A hollow shaft brings one drive into a robot's wrist while a second shaft, 15 mm thick, turns inside it on sealed needle bearings 21 mm across and 14 mm wide, one at each end. Positions count rearward from the apex of the mitre gears. The gear on this shaft has a 30 mm bore and ends at 94 mm. A 6 mm spacer and a 30x47x9 ball bearing follow, from 100 to 109 mm. An oil seal for a 32 mm shaft sits from 112 to 119 mm, a belt pulley of 30 mm bore from 250 to 295 mm, and a second such ball bearing from 295 to 304 mm. The front needle bearing begins at 57 mm and the rear one ends at 322 mm. It turns at 2,400 rpm and passes 30 Nm at most. Oil lies in front of the seal, dry belts behind. The yearly number is 1,000.

I start from thick drawn tube, which saves drilling 265 mm deep, and choose 42CrMo4 because the seal's land must be hardened.

The outside is 32 mm in the middle, from 109 to 250 mm, and 30.01 mm at both ends. The two shoulders place the front bearing and the pulley, and the larger middle is also the seal's land. Land and bearing seats are ground in one set-up, so that the lip runs true.

The bore is 17 mm, 1 mm clear of the inner shaft all round, and opens to 20.99 mm for the needle bearings at the ends only. That matters at the gear. Its keyway is 4 mm deep and leaves 2.5 mm of wall over the 17 mm bore, but would leave 0.5 mm over a bearing seat. So it starts at 73 mm, behind the seat's end at 71 mm.

Both keyways are 8 by 20 mm. The key's force is 30 / 0.015 = 2,000 N, or 42 MPa on the keyway's flank.

The part in build123d (millimetres):

```python
"""A5 tube."""

import math
from collections import namedtuple
from build123d import *

FOREARM = 1050  # A3 to the wrist centre
PRESS = 0.01
ARM_FRONT = 515
PLATE_T = 15
PILOT = 5
CROSS_X = -220
BEARING_IN = 56
BEARING_OUT = 112
TUBE_D = 32
TUBE_BEARING_W = 9
PULLEY_HUB = 8
INPUT_BELT_W = 25
KEY = {5: (5, 3), 6: (6, 3.5), 8: (7, 4), 10: (8, 5)}  # DIN 6885: width -> height, depth in the shaft


def tan(a):
    return math.tan(math.radians(a))


X, Y, Z = Vector(1, 0, 0), Vector(0, 1, 0), Vector(0, 0, 1)
HERE = Location()


def up(z):
    return Pos(0, 0, z)


def spot(point, out, side=None):
    """A place whose z points along out and whose x points along side."""
    return Location(Plane(point, x_dir=side or (Y if abs(out.X) > 0.9 else X), z_dir=out))


def side_view(y):
    """A place to draw (x, z) outlines in, at that y; its z points to -y."""
    return spot((0, y, 0), -Y)


def outline(points, place=HERE):
    """A face through the points (x, y) or (x, y, corner radius)."""
    corners = []
    for before, (x, y, *radius), after in zip(points[-1:] + points[:-1], points, points[1:] + points[:1]):
        p = Vector(x, y)
        if not radius:
            corners.append([p])
            continue
        a, b = (Vector(*before[:2]) - p).normalized(), (Vector(*after[:2]) - p).normalized()
        half = math.acos(a.dot(b)) / 2
        leg = radius[0] / math.tan(half)
        corners.append([p + a * leg, p + (a + b).normalized() * (radius[0] / math.sin(half) - radius[0]), p + b * leg])
    edges = []
    for corner, following in zip(corners, corners[1:] + corners[:1]):
        if len(corner) == 3:
            edges.append(Edge.make_three_point_arc(*corner))
        if (following[0] - corner[-1]).length > 1e-6:
            edges.append(Edge.make_line(corner[-1], following[0]))
    face = Face(Wire(edges))
    return place * (face if face.normal_at().Z > 0 else -face)


def oblong(x0, x1, y0, y1, r=0):
    return [(x, y, r) if r else (x, y) for x, y in ((x0, y0), (x1, y0), (x1, y1), (x0, y1))]


def grown(points, by):
    """An anticlockwise outline, offset outward."""
    result = []
    for before, (x, y, *radius), after in zip(points[-1:] + points[:-1], points, points[1:] + points[:1]):
        a, b = Vector(x - before[0], y - before[1]).normalized(), Vector(after[0] - x, after[1] - y).normalized()
        shift = Vector(a.Y + b.Y, -a.X - b.X) * (by / (1 + a.dot(b)))
        result.append((x + shift.X, y + shift.Y, *(max(r + math.copysign(1, a.cross(b).Z) * by, 1) for r in radius)))
    return result


def prism(points, z0, z1, place=HERE, draft=0):
    """The outline at z0, extruded to z1; with draft it narrows on the way."""
    first = outline(points, up(z0))
    if draft:
        last = outline(grown(points, -abs(z1 - z0) * tan(draft)), up(z1))
        return place * Solid.make_loft([first.outer_wire(), last.outer_wire()], ruled=True)
    return place * Solid.extrude(first, Z * (z1 - z0))


def spun(points, place=HERE):
    """The outline (radius, z), revolved about z."""
    return place * Solid.revolve(outline(points, side_view(0)), 360, Axis.Z)


def cut(*solids):
    add(list(solids), mode=Mode.SUBTRACT)


def stepped(z, *steps, edge=0.5, bore=False):
    """A turned contour (radius, z) from z through steps (diameter, to z), with its outside corners chamfered."""
    way, points = -1 if bore else 1, []
    for k, (d, end) in enumerate(steps):
        rises = [way * (d - steps[i][0]) / 2 if 0 <= i < len(steps) else 9 for i in (k - 1, k + 1)]
        first, last = (min(edge, rise / 2) if d and rise > 0 else 0 for rise in rises)
        points += [(d / 2 - way * first, z), (d / 2, z + first)] if first else [(d / 2, z)]
        points += [(d / 2, end - last), (d / 2 - way * last, end)] if last else [(d / 2, end)]
        z = end
    return points


def bored(z, *steps, edge=0.5):
    return stepped(z, *steps, edge=edge, bore=True)


Round = namedtuple("Round", "outside bore", defaults=[()])


def turned(shape, place=HERE):
    inside = list(shape.bore) or [(0, shape.outside[0][1]), (0, shape.outside[-1][1])]
    return spun(list(shape.outside) + inside[::-1], place)


def drill(holes):
    for flat in (True, False):
        tools = []
        for h in (h for h in holes if h.flat == flat):
            r, wide = h.d / 2, (h.tap or h.ream or h.d) / 2
            mouth = [(0, 2), (h.sink / 2, 2), (h.sink / 2, 0), (wide, wide - h.sink / 2)] if h.sink else [(0, 2), (wide, 2)]
            step = [(wide, -h.length), (r, -h.length)] if h.length else []
            tools.append(spun(mouth + step + [(r, -h.depth), (0, -h.depth - (0 if flat else r / tan(59)))], h.place))
        if tools:
            cut(*tools)


Keyway = namedtuple("Keyway", "d width middle length")


def key_seat(k):
    return spot((k.d / 2 - KEY[k.width][1], 0, k.middle), X, Z)


def key_outline(width, length):
    return oblong(-length / 2, length / 2, -width / 2, width / 2, width / 2)


def shaft_keyway(k):
    return prism(key_outline(k.width, k.length), 0, 10, key_seat(k))


PLATE_TOP = PLATE_T + PILOT
INPUT_FLOOR = BEARING_OUT - 8
INPUT_APEX = ARM_FRONT + PLATE_TOP - INPUT_FLOOR  # from A3 to the zero that the belt's driving shaft is measured from
A5_BELT_X = INPUT_APEX + BEARING_OUT + PULLEY_HUB
INPUT_PULLEY_W = INPUT_BELT_W + 4
TUBE_JOURNAL = 30 + PRESS
NEEDLE_SEAT = 21 - PRESS
APEX = FOREARM + CROSS_X
TUBE_GEAR_END, TUBE_FRONT_BEARING, TUBE_PULLEY, TUBE_BACK_BEARING = 94, 100, APEX - A5_BELT_X - INPUT_PULLEY_W, APEX - ARM_FRONT - PLATE_TOP
TUBE_END, NEEDLE_W = TUBE_BACK_BEARING + PLATE_TOP + PILOT + 2, 14
A5_TUBE = Round(stepped(BEARING_IN + 1, (TUBE_JOURNAL, TUBE_FRONT_BEARING + TUBE_BEARING_W), (TUBE_D, TUBE_PULLEY), (TUBE_JOURNAL, TUBE_END), edge=0.3),
                bored(BEARING_IN + 1, (NEEDLE_SEAT, BEARING_IN + 1 + NEEDLE_W), (17, TUBE_END - NEEDLE_W), (NEEDLE_SEAT, TUBE_END)))
A5_TUBE_KEYWAYS = [Keyway(30, 8, TUBE_GEAR_END - 11, 20), Keyway(30, 8, TUBE_BACK_BEARING - 12, 20)]
shape = A5_TUBE
keyways = A5_TUBE_KEYWAYS
holes = ()

with BuildPart() as p:
    add(turned(shape))
    cut(*(shaft_keyway(k) for k in keyways))
    drill(holes)

result = p.part
```
